One upright on each side carries a robot's torso from waist to shoulder. Heights z are above the floor, y is from the shoulder axis, and x is outward. A hip leg bolts on outside with four M6 at y = ±26, z = 330 and 365, and brings in up to 95 N m of fore-and-aft bending. At z = 806 a bearing housing 60 mm high sits outside on M5 screws at y = -23, z ± 22. Its bearings, 47 mm across, go in from the frame's side, and the frame must keep them in. A 28 mm hub passes through there, and a worm drive bolts inside with M5 at y = 32.5, z ± 9 and dowels at z = 806 and 789. Also attached are a card cage (M5, y = ±26, z = 418 and 572), cross panels (5 mm rivets, y = -26, z = 606, 680 and 754; y = ±37, z = 846), an 80 mm fan outside at z = 496, and M6 cover posts at y = 0, z = 396 and 640. 120 a year.

Nearly everything here is a hole in one plane, so the frame is a single laser-cut web of 3 mm 5052 aluminium, 90 mm wide and 543 mm high, with folded edges.

Every hole that lies off the middle is repeated at the opposite y. Turned round, the same piece then serves the other side.

The fan needs a 74 mm opening, which leaves only 8 mm of web on each side. Flanges folded outward to 22 mm carry the bending past it. On their own they see 95,000 / 4,400 = 22 MPa. The 80 mm fan fits between them.

The flanges run from z = 340 to 760 and end 16 mm below the bearing housing. A 43 mm hole at the shoulder clears the hub, and its rim laps the bearing's outer ring by 2 mm all round to keep it in.

The dowel holes are made with clearance, since the housing and not this sheet locates the worm drive.

The part in CadQuery (millimetres):

```python
"""Side frame. The left one; its holes are symmetric, so that turned round it is the right one."""

import cadquery as cq

SHOULDER_Z = 806
TORSO_SCREWS = (396, 640, 881)  # heights of the covers' screws: the first two are at the cover posts, the third is above this frame
FAN_PITCH = 71.5
FAN_BORE = 76
CAGE_FAN_Z = 496
CLEAR = {2.5: 2.9, 3: 3.4, 4: 4.5, 5: 5.5, 6: 6.6, 8: 9}
BEARINGS = {"7198": (8, 19, 6), "71801": (12, 21, 5), "6203": (17, 40, 12), "6903": (17, 30, 7), "6804": (20, 32, 7), "6004": (20, 42, 12), "6005": (25, 47, 12)}
RIVET_HOLE = 5.1
WORM_MODULE = 1.25
WORM_D = 15
BIG_TEETH = 40
BIG_CENTRES = (WORM_D + WORM_MODULE * BIG_TEETH) / 2
BLOCK_SCREW_Z = 9
BLOCK_DOWEL_Z = (0, -17)
DOWEL_D = 4
SHEET_T, SHEET_R = 3, 4
FRAME_X, FRAME_HALF, FRAME_Z, FRAME_FLANGE, FRAME_FLANGE_Z = 143, 45, (312, 855), 22, (340, 760)
HOUSING_SCREW = (-23, 22)
YOKE_RIVET = (37, 846)
PANEL_HOLE_Y = 26
PANEL_RIVET_Z = (606, 680, 754)
LEG_BOLT_Z = (330, 365)
CAGE_SCREW_Z = (418, 572)


def fan_holes(z=0):
    return [(a * FAN_PITCH / 2, z + b * FAN_PITCH / 2) for a in (1, -1) for b in (1, -1)]


def both(y, heights):
    return [(side * y, z) for side in (1, -1) for z in heights]


outside, rise = FRAME_X + SHEET_T, FRAME_FLANGE_Z[1] - FRAME_FLANGE_Z[0]
bend_x = outside + SHEET_R
flange_y = FRAME_HALF + SHEET_R

plate = (
    cq.Workplane("YZ", origin=(FRAME_X, 0, sum(FRAME_Z) / 2))
    .rect(2 * FRAME_HALF, FRAME_Z[1] - FRAME_Z[0])
    .extrude(SHEET_T)
    .edges("|X")
    .fillet(6)
)

# the bent flanges, with the web between them
channel = (
    cq.Workplane("XY", origin=(0, 0, FRAME_FLANGE_Z[0]))
    .moveTo(FRAME_X, 0)
    .lineTo(FRAME_X, FRAME_HALF)
    .tangentArcPoint((bend_x, flange_y + SHEET_T), relative=False)
    .lineTo(FRAME_X + FRAME_FLANGE, flange_y + SHEET_T)
    .lineTo(FRAME_X + FRAME_FLANGE, flange_y)
    .lineTo(bend_x, flange_y)
    .tangentArcPoint((outside, FRAME_HALF), relative=False)
    .lineTo(outside, 0)
    .close()
    .extrude(rise)
    .mirror("XZ", union=True)
)

holes = (
    cq.Workplane("YZ", origin=(FRAME_X, 0, 0))
    .pushPoints([(0, SHOULDER_Z)])
    .circle((BEARINGS["6005"][1] - 4) / 2)
    .pushPoints(
        both(BIG_CENTRES, (SHOULDER_Z + BLOCK_SCREW_Z, SHOULDER_Z - BLOCK_SCREW_Z))
        + both(HOUSING_SCREW[0], (SHOULDER_Z + HOUSING_SCREW[1], SHOULDER_Z - HOUSING_SCREW[1]))
        + both(PANEL_HOLE_Y, CAGE_SCREW_Z)
    )
    .circle(CLEAR[5] / 2)
    .pushPoints(both(BIG_CENTRES, [SHOULDER_Z + z for z in BLOCK_DOWEL_Z]))
    .circle(CLEAR[DOWEL_D] / 2)
    .pushPoints(both(YOKE_RIVET[0], YOKE_RIVET[1:]) + both(PANEL_HOLE_Y, PANEL_RIVET_Z))
    .circle(RIVET_HOLE / 2)
    .pushPoints([(0, CAGE_FAN_Z)])
    .circle((FAN_BORE - 2) / 2)
    .pushPoints(fan_holes(CAGE_FAN_Z))
    .circle(4 / 2)
    .pushPoints(both(PANEL_HOLE_Y, LEG_BOLT_Z) + [(0, z) for z in TORSO_SCREWS[:2]])
    .circle(CLEAR[6] / 2)
    .extrude(SHEET_T)
)

result = plate.union(channel).cut(holes)
```
